Liquid enters our flux valve through a PEEK coupling, and this part carries it on to the solenoid's steel core. It also holds the coupling to the valve. Heights start at the floor of the coupling's socket.

- **Coupling:** the socket is 1.4 mm across up to 1.0, then widens to 1.7 mm at 1.15 and ends at 3.9. The wider part has eight lengthwise flutes and a ring groove. The passage below the floor is 0.8 mm.
- **Core:** 430 steel, with a 1.6 mm socket from 8.19 to its floor at 9.39 and a 0.8 mm passage beyond.
- **Terminals:** live, 1.65 mm from the axis from 4.8 up.

Both ends must be tight at 8 bar. Tightening the supply nut puts 42 N mm on the coupling, all of which may reach this part. The liquid is isopropanol with weak organic acids, at 10 to 60 °C. Yearly need: 3,000.

Drawn 316L tube, 1.6 mm outside and 0.8 mm inside, fits the core's socket and continues the passages at either end. It resists the liquid and can be laser welded into the core. The finished length is 9.39 mm, from socket floor to socket floor.

The coupling's end has two tasks, done by separate lengths:

- **Sealing:** a plain turned nose, 1.42 mm across and 1.2 mm long, presses into the 1.4 mm bore. The 0.02 mm of interference strains the PEEK by 1.4%. A 0.1 mm chamfer starts it.
- **Holding:** epoxy fills the wider socket. On a smooth tube the torque would shear it at 42 / (2π × 0.8² × 2.7) = 4 MPa, so a 16-groove knurl, 2.6 mm long, keys it against turning. A 0.4 mm wide groove, cut to 1.35 mm, keys it against pulling.

The groove is the thinnest section. Even full torque there would give 42 / 0.42 = 100 MPa in shear.

CAD program (build123d, mm):

```python
"""Inlet tube."""

from build123d import *

SHELL_L = 22.7
SHELL_Z = 14.7
CAP_T = 0.5
LEAD_IN = 0.1
RECESS_DEPTH = 2.9
TUBE_D = 1.6
PASSAGE_D = 0.8
SOCKET_FLOOR = 6.6
NOSE_D, NOSE_L = 1.42, 1.2  # the plain nose seals in the coupling's 1.4 bore, straining the PEEK 1.4%
TUBE_KNURL_L, TUBE_TEETH, TUBE_GROOVE_AT, TUBE_GROOVE_D = 2.6, 16, 1.5, 1.35  # key the epoxy in the coupling's socket against turning and pulling
KNURL_DEPTH = 0.1
RING_W = 0.4
LIP_T = 0.1
CORE_L = 11
CORE_SOCKET = 1.2
HOLDER_SPIGOT_L = 2
SEAT_PROUD = 0.25
STROKE, SEAL_SET = 0.07, 0.01  # the spring sinks the land so far into the rubber, and 8 bar twice as far
ARMATURE_L = 7
SEAL_T = 0.25
SEAL_DEPTH = LIP_T + SEAL_T
BUSH_TOP = SHELL_Z + SHELL_L + CAP_T
FLANGE_Z = BUSH_TOP - RECESS_DEPTH
HOLDER_Z = FLANGE_Z - HOLDER_SPIGOT_L
LAND_Z = HOLDER_Z - SEAT_PROUD
SEAL_Z = LAND_Z + SEAL_SET - SEAL_T
ARMATURE_Z = SEAL_Z + SEAL_DEPTH - ARMATURE_L
POLE_Z = ARMATURE_Z - STROKE
CORE_Z = POLE_Z - CORE_L
TUBE_L = CORE_Z + CORE_SOCKET - SOCKET_FLOOR
UP = (Align.CENTER, Align.CENTER, Align.MIN)


def rims(part, d, *heights):
    """The round edges of diameter d at these heights."""
    return [edge for edge in part.edges().filter_by(GeomType.CIRCLE)
            if abs(edge.radius - d / 2) < 1e-4 and any(abs(edge.arc_center.Z - z) < 1e-4 for z in heights)]


def knurl(d, teeth, z, length):
    """The grooves of a straight knurl on diameter d, from z upward."""
    with BuildPart() as grooves:
        with BuildSketch(Plane.XY.offset(z)):
            with PolarLocations(d / 2, teeth):
                RegularPolygon(KNURL_DEPTH, 4)
        extrude(amount=length)
    return grooves.part


with BuildPart() as tube:
    Cylinder(NOSE_D / 2, NOSE_L, align=UP)
    chamfer(rims(tube, NOSE_D, 0), LEAD_IN)
    with Locations((0, 0, NOSE_L)):
        Cylinder(TUBE_D / 2, TUBE_L - NOSE_L, align=UP)
    add(knurl(TUBE_D, TUBE_TEETH, NOSE_L, TUBE_KNURL_L), mode=Mode.SUBTRACT)
    with BuildSketch(Plane.XY.offset(TUBE_GROOVE_AT)):
        Circle(TUBE_D)
        Circle(TUBE_GROOVE_D / 2, mode=Mode.SUBTRACT)
    extrude(amount=RING_W, mode=Mode.SUBTRACT)
    Hole(PASSAGE_D / 2)

result = tube.part
```
